Carries an overhanging slide across the moving carriage of a lower one. 200 a year, indoors.

Datum: centre of the carriage, top of its ridges; x along the upper slide.

- Below: two ridges, x = 99 to 127 mm on each side, 176 mm long. M8 threads, 18 mm deep, at x ±113, y −70, 0, 70; 6 mm pins at x ±113, y 30. A fixed cover lies between, 3 mm lower.
- Above, at 72 mm: the slide's base, with M6 screws at x −80, −48, −16, 16, y ±22, reaching 10 mm down. Dowels, 6 mm, at x −86 and 22, y 0; the second is reamed at assembly to set the slide square.
- Also on top: a tray on M5 screws at x 73 and 89, y ±47.
- Load: 150 N m tipping toward −x.
- A 125 mm disc, its underside 13 mm above the datum, comes as near as x −142, y −141.

A block of this size milled from solid would start at 8.7 kg and end mostly as chips. So I cast it in A356 as a tub, open below, with 8.5 mm walls and 2° of draft. Sand suits 200 a year, since a pattern costs little. Only the foot and the deck are milled.

The foot is 15 mm thick and spans both ridges. The tipping moment pulls on three M8 screws with 150 / 0.226 / 3 = 220 N each, so stiffness decides the walls, not strength.

The foot's corners have a 30 mm radius. A square corner at x −127, y −88 would lie 55 mm from the passing disc's centre, inside its 62.5 mm radius. The rounded one clears it by about 2 mm.

The deck is 14 mm thick, enough for 10 mm of M6 thread. A rib runs under its middle, so both dowel holes have metal beneath them.

The part in build123d (millimetres):

```python
"""Arm bracket."""

import math
from types import SimpleNamespace as Sizes
from build123d import *

UP = (0, 0, 1)
DOWN = (0, 0, -1)
RIGHT = (1, 0, 0)
BACK = (0, 1, 0)


def grid(xs, ys, zs):
    """Every combination of these coordinates; a single number stands for itself."""
    each = lambda v: v if isinstance(v, (list, tuple)) else [v]
    return [(x, y, z) for x in each(xs) for y in each(ys) for z in each(zs)]


def pair(half, middle=0):
    return middle - half, middle + half


PITCH = {3: 0.5, 4: 0.7, 5: 0.8, 6: 1.0, 8: 1.25, 10: 1.5}
TAP_DRILL = {3: 2.5, 4: 3.3, 5: 4.2, 6: 5.0, 8: 6.8, 10: 8.5}
CLEARANCE = {3: 3.4, 4: 4.5, 5: 5.5, 6: 6.6, 8: 9.0}
COUNTERBORE = {3: 6.1, 4: 8.1, 5: 9.5, 6: 11.0, 8: 14.0}
DOWEL_D, DOWEL_L = 6, 16
GUIDE_20 = Sizes(rail_w=20, rail_h=15.5, pitch=60, rail_screw=5, sink_d=9.5, sink=8.5, w=42, length=69, steel=48, h=28, gap=6, holes=(16, 16), screw=5, thread=7.5, oiler=11)
GUIDE_15 = Sizes(rail_w=15, rail_h=12.5, pitch=60, rail_screw=4, sink_d=7.5, sink=5.3, w=34, length=57, steel=40, h=24, gap=4.5, holes=(13, 13), screw=4, thread=6, oiler=11)
LARGE_BUFFER = Sizes(piece="Large buffer", d=20, length=25, stud=6, stud_l=10)
SMALL_BUFFER = Sizes(piece="Small buffer", d=16, length=20, stud=5, stud_l=8)
X = Sizes(name="X", number=1, width=190, start=-260, end=770, carriage_at=0, carriage_w=254, cover_y=80,
          height=100, floor=17, wall=5, skin=3, trough=38, guide=GUIDE_20, rail_y=62, rail_l=750, block_x=49, block_sink=7,
          carriage_l=176, carriage_t=15, bearing_at=520, bolt_y=52, dowel_y=68, motor_l=128, plug_side=1,
          buffer=LARGE_BUFFER, buffer_at=(26, 34), notch=(12, 46), lock_side=-1,
          land=45, travel=(-135, 415))
Y = Sizes(name="Y", number=2, width=132, start=-674, end=63, carriage_at=-100, carriage_w=178, carriage_l=160, cover_y=53,
          height=90, floor=12, wall=5, skin=2.5, trough=34, guide=GUIDE_15, rail_y=45, rail_l=680, block_x=41, block_sink=4.5,
          carriage_t=12, bearing_at=33, bolt_y=43, dowel_y=55, motor_l=101, plug_side=-1,
          buffer=SMALL_BUFFER, buffer_at=(22, 32.5), notch=(10, 40), lock_side=1,
          land=0, foot_x=(-80, -48, -16, 16), foot_y=22, travel=(-460, 40))
SCREW_ABOVE_FLOOR, DECK_ABOVE_SCREW = 32, 27
BLOCK_SEAT = Sizes(depth=2, slack=0.5)  # the guide blocks of one rail lie against a shoulder of the carriage, and those of the other have slack
OVERTRAVEL = 2
RIDGE_GAP = 4
RIDGE_PROUD = 3
RIB = Sizes(y=10, t=4, groove=8, sunk=7, gap=3)  # two under each long cover, running in grooves of the carriage
TAIL_T = 20
BEARING_BLOCK_T = 30
MOTOR_BRACKET_L = 62
HALL = Sizes(length=24, w=12, h=7, holes=8, reach=5)  # it trips when the magnet comes within reach of its middle
ARM_BRACKET = Sizes(h=72, foot=15, foot_r=30, length=194, w=144, deck=14, wall=8, rib=8, draft=2, sink=6)  # the foot's corners clear the lowered tool flange when Y runs into its buffers
for s in (X, Y):
    s.axis = s.floor + SCREW_ABOVE_FLOOR
    s.deck = s.axis + DECK_ABOVE_SCREW
    s.shoulder = s.deck + BLOCK_SEAT.depth - s.guide.h
    s.groove = s.deck + s.carriage_t - RIB.sunk
    s.ridge = s.height + RIDGE_PROUD
    s.ridge_in = s.width / 2 + RIDGE_GAP
    s.ridge_y = (s.ridge_in + s.carriage_w / 2) / 2
    s.rail_at = (s.start + TAIL_T + s.bearing_at) / 2
    s.motor_at = s.bearing_at + BEARING_BLOCK_T + MOTOR_BRACKET_L
    s.limit, s.home = s.carriage_at + s.travel[0] - OVERTRAVEL - HALL.reach, s.carriage_at + s.travel[1] + OVERTRAVEL + HALL.reach
ARM_Z = X.ridge + ARM_BRACKET.h
X.place, Y.place = Rot(0, 0, -90), Pos(0, 0, ARM_Z)
X.tails, Y.tails = (X.start + TAIL_T / 2, X.end - TAIL_T / 2), (Y.start + TAIL_T / 2,)
X.cover_x, Y.cover_x = X.tails, (*Y.tails, Y.end - 7)
X.ridge_screws, Y.ridge_screws = (-70, 0, 70), (-56, 56)
RIDGE_DOWEL_X = -30
Y_PIVOT_X, Y_SET_X = -86, 22  # Y is turned about the first dowel until it is square to X; the second's hole is then drilled and reamed through base and bracket together
MOTOR_TRAY = Sizes(x=(66, 246), back=62, flange=45, flange_from=69, tongue=(117, 222.5, 89), window=(122, 194, -52, -12), earth=(218, -44), bond=(103, 48), bolts=((73, 89), pair(47)), ear=(14, 22))


def toward(point, way):
    return Location(Plane(origin=point, z_dir=way))


def drilled(points, way, d, depth):
    """Holes into a face that looks this way."""
    with Locations(*[toward(p, way) for p in points]):
        Cylinder(d / 2, depth, align=(Align.CENTER, Align.CENTER, Align.MAX), mode=Mode.SUBTRACT)


def tapped(points, way, size, depth):
    """Blind threads, drilled three pitches deeper."""
    drilled(points, way, size, depth)
    drilled(points, way, TAP_DRILL[size], depth + 3 * PITCH[size])


def reamed(points, way, depth=DOWEL_L / 2 + 1, through=0):
    """Dowel holes, H7; the dowel stops where the reamer did."""
    drilled(points, way, DOWEL_D, depth)
    drilled(points, way, DOWEL_D - 0.2, through or depth + 1)


def counterbored(points, way, size, sink, depth):
    drilled(points, way, CLEARANCE[size], depth)
    drilled(points, way, COUNTERBORE[size], sink)


def outline(corners, plane=Plane.XY):
    """A sketch through corners (u, v) or (u, v, radius)."""
    flat = [c[:2] for c in corners]
    if sum(a[0] * b[1] - a[1] * b[0] for a, b in zip(flat, flat[1:] + flat[:1])) < 0:
        flat.reverse()
    with BuildSketch(plane) as sketch:
        Polygon(*flat, align=None)
        for radius in sorted({c[2] for c in corners if len(c) > 2 and c[2]}):
            spots = [c[:2] for c in corners if c[2:] == (radius,)]
            fillet([v for v in sketch.vertices() if any(math.dist((v.X, v.Y), p) < 1e-4 for p in spots)], radius)
    return sketch.sketch


def oblong(us, vs, radius=0):
    return [(us[0], vs[0], radius), (us[1], vs[0], radius), (us[1], vs[1], radius), (us[0], vs[1], radius)]


def section_plane(axis, at):
    return {"x": (Plane.YZ.offset(at), RIGHT), "y": (Plane.XZ.offset(-at), BACK), "z": (Plane.XY.offset(at), UP)}[axis]


def prism(corners, axis, span, mode=Mode.ADD):
    """An outline extruded along x (corners are y, z), y (x, z) or z (x, y)."""
    plane, way = section_plane(axis, span[0])
    extrude(outline(corners, plane), amount=span[1] - span[0], dir=way, mode=mode)


def inset(span, by):
    return span[0] + by, span[1] - by


def arm_casting(stock=0):
    """A ribbed tub, open below, on a foot that spans the X cover; stock lies on the foot's underside and rim and on the deck"""
    b, slope = ARM_BRACKET, math.tan(math.radians(ARM_BRACKET.draft))

    def drafted(xs, ys, radius, zs):
        grow = (zs[1] - zs[0]) * slope
        with BuildPart() as piece:
            loft([outline(oblong(inset(xs, -grow), inset(ys, -grow), radius + grow), Plane.XY.offset(zs[0])),
                  outline(oblong(xs, ys, radius), Plane.XY.offset(zs[1]))], ruled=True)
        return piece.part

    foot = pair(X.carriage_w / 2 + stock / 2), pair(X.carriage_l / 2 + stock / 2)
    with BuildPart() as part:
        if stock:
            add(drafted(*foot, b.foot_r, (-stock, b.foot)))
        else:
            prism(oblong(*foot, b.foot_r), "z", (0, b.foot))
        add(drafted(pair(b.length / 2), pair(b.w / 2), 12, (b.foot, b.h)))
        if stock:
            extrude(part.faces().sort_by(Axis.Z)[-1], amount=stock, taper=b.draft)
        fillet(part.faces().filter_by(Plane.XY).sort_by(Axis.Z)[1].inner_wires()[0].edges(), 4)
        for ys in ((b.rib / 2 + 1, b.w / 2 - b.wall), (b.wall - b.w / 2, -b.rib / 2 - 1)):
            pocket = drafted(pair(b.length / 2 - b.wall), ys, 8, (-stock, b.h - b.deck))
            add(pocket.fillet(4, pocket.edges().group_by(Axis.Z)[-1]), mode=Mode.SUBTRACT)
    return part.part


X.on, X.moves, Y.on, Y.moves = "frame", "arm", "arm", "saddle"

b = ARM_BRACKET
with BuildPart() as part:
    add(arm_casting())
    counterbored(grid(pair(X.ridge_y), X.ridge_screws, b.foot), UP, 8, b.sink, b.foot)
    drilled(grid(pair(X.ridge_y), -RIDGE_DOWEL_X, 0), DOWN, DOWEL_D, b.foot)
    drilled(grid(Y.foot_x, pair(Y.foot_y), b.h), UP, 6, b.deck)
    reamed(grid(Y_PIVOT_X, 0, b.h), UP, DOWEL_L / 2)
    drilled(grid(Y_SET_X, 0, b.h), UP, DOWEL_D, DOWEL_L / 2)
    tapped(grid(*MOTOR_TRAY.bolts, b.h), UP, 5, 9.5)

result = part.part
```
